Design the hollow spindle that turns a vacuum chuck and feeds it vacuum at -70 kPa. Heights are from the lower bearing's lower face.

- Bearings 10 x 19 x 5 mm at 0 to 5 and 22.5 to 27.5 mm. A spring pushes them apart with up to 31 N; the spindle must hold both inner rings.
- Rubber lip seal for a 10 mm shaft, lip at -3.1 mm; it goes on over the spindle's foot. Vacuum chamber floor at -10 mm.
- Belt pulley, bore 10 mm, 30 to 40 mm, M3 set screw at 36.5 mm.
- Guard with an 11 mm hole, passed with a 30 mm stroke.
- Chuck: underside at 110.5 mm, bore 9 mm up to 118 mm, then 8 mm from 119.2 to 124 mm, where an O-ring of 1.5 mm cord seals. M3 set screw at 114.5 mm.

Peak torque 0.6 N m, speed 360°/s, clean room, 60 a year.

The seal's lip decides the material: it rubs on the shaft for life, so I use 420 stainless, hardened and ground without lead where it runs. The blank is thick tube, which brings the 4 mm vacuum bore with it.

From the foot, the seal track and bearing seats are 9.996 mm. The stem above is 9.96 mm, so the pulley passes it easily. A cone at the foot, 0.8 mm deep and 3 mm long, opens the lip during assembly.

Two circlip grooves, 9.6 mm at the floor, hold the inner rings against the spring. Flats 0.5 mm deep take both set screws and keep their burrs below the surface.

The nose steps from 9 to 8 mm, so the O-ring passes the chuck's screw hole without being cut. Its groove leaves a 0.8 mm wall, the thinnest place, but it lies beyond the chuck's screw and carries no torque. The length is 131.5 mm.

The model, in FreeCAD:

```python
"""Spindle. Its foot is at z = 0, 8 mm below the lower bearing's lower face.

The constants ending in _Z count from the machine's mounting face, where that bearing face is at 205.5; only CHUCK_SET_Z counts from the chuck's underside.
"""

import FreeCAD as App
import Part
from FreeCAD import Vector

CHUCK_BELT_Z = 234.5
SPINDLE_BEARING, SPINDLE_BEARING_Z = (10, 19, 5), (205.5, 228)  # 6800: bore, outside, width; heights of the lower faces
SPINDLE_D, SPINDLE_BORE, SPINDLE_Z, SPINDLE_STEM_Z, SPINDLE_NOSE, FLAT = 10, 4, (197.5, 329), 247, 9, 0.5
SPINDLE_TIP, SPINDLE_TIP_Z = 8, 323  # the O-ring passes the set screw's hole untouched
SPINDLE_LEAD = (0.8, 3)  # the cone at its foot opens the seal's lip: rise, length
NOSE_SEAL_Z = 326.5
SEAL_GROOVE = (2, 1.2)
CLIP_T, CLIP_GROOVE = 1, (9.6, 1.1)  # DIN 471
CHUCK_Z = 316
CHUCK_SET_Z = 4
WHEEL_SET_Z = CHUCK_BELT_Z + 7.5


def block(x, y, z):
    """A box between these limits."""
    return Part.makeBox(x[1] - x[0], y[1] - y[0], z[1] - z[0], Vector(x[0], y[0], z[0]))


def rod(d, z0, z1):
    """A cylinder from z0 to z1."""
    return Part.makeCylinder(d / 2, z1 - z0, Vector(0, 0, z0))


def about(width, middle=0):
    return (middle - width / 2, middle + width / 2)


SPINDLE_STEPS = [(SPINDLE_D - 0.004, SPINDLE_Z[0], SPINDLE_STEM_Z), (SPINDLE_D - 0.04, SPINDLE_STEM_Z, CHUCK_Z), (SPINDLE_NOSE - 0.03, CHUCK_Z, SPINDLE_TIP_Z),
                 (SPINDLE_TIP - 0.08, SPINDLE_TIP_Z, SPINDLE_Z[1])]
SPINDLE_GROOVES = [(CLIP_GROOVE[0], SPINDLE_BEARING_Z[0] - CLIP_T, CLIP_GROOVE[1]), (CLIP_GROOVE[0], SPINDLE_BEARING_Z[1] + SPINDLE_BEARING[2] + CLIP_T - CLIP_GROOVE[1], CLIP_GROOVE[1]),
                   (SPINDLE_TIP - 2 * SEAL_GROOVE[1], NOSE_SEAL_Z - SEAL_GROOVE[0] / 2, SEAL_GROOVE[0])]
SPINDLE_FLATS, FLAT_L, SPINDLE_EDGE = [(SPINDLE_D, WHEEL_SET_Z), (SPINDLE_NOSE, CHUCK_Z + CHUCK_SET_Z)], 5, 0.3

(low, top), (rise, run), r = SPINDLE_Z, SPINDLE_LEAD, SPINDLE_D / 2
steps = [rod(d, z0 - low, z1 - low) for d, z0, z1 in SPINDLE_STEPS]
spindle = steps[0].multiFuse(steps[1:]).removeSplitter()
top_edges = [e for e in spindle.Edges if abs(e.CenterOfMass.z - (top - low)) < 1e-4]
spindle = spindle.makeChamfer(SPINDLE_EDGE, top_edges)
lead = Part.makeCone(r - rise, r + rise, 2 * run)
spindle = spindle.cut(rod(2 * SPINDLE_D, 0, 2 * run).cut(lead))
spindle = spindle.cut(rod(SPINDLE_BORE, 0, top - low))
for d, z, wide in SPINDLE_GROOVES:
    z0, z1 = z - low, z - low + wide
    spindle = spindle.cut(rod(2 * SPINDLE_D, z0, z1).cut(rod(d, z0, z1)))
for d, z in SPINDLE_FLATS:
    spindle = spindle.cut(block(about(d), (-d, FLAT - d / 2), about(FLAT_L, z - low)))

result = spindle
Part.show(result)
```
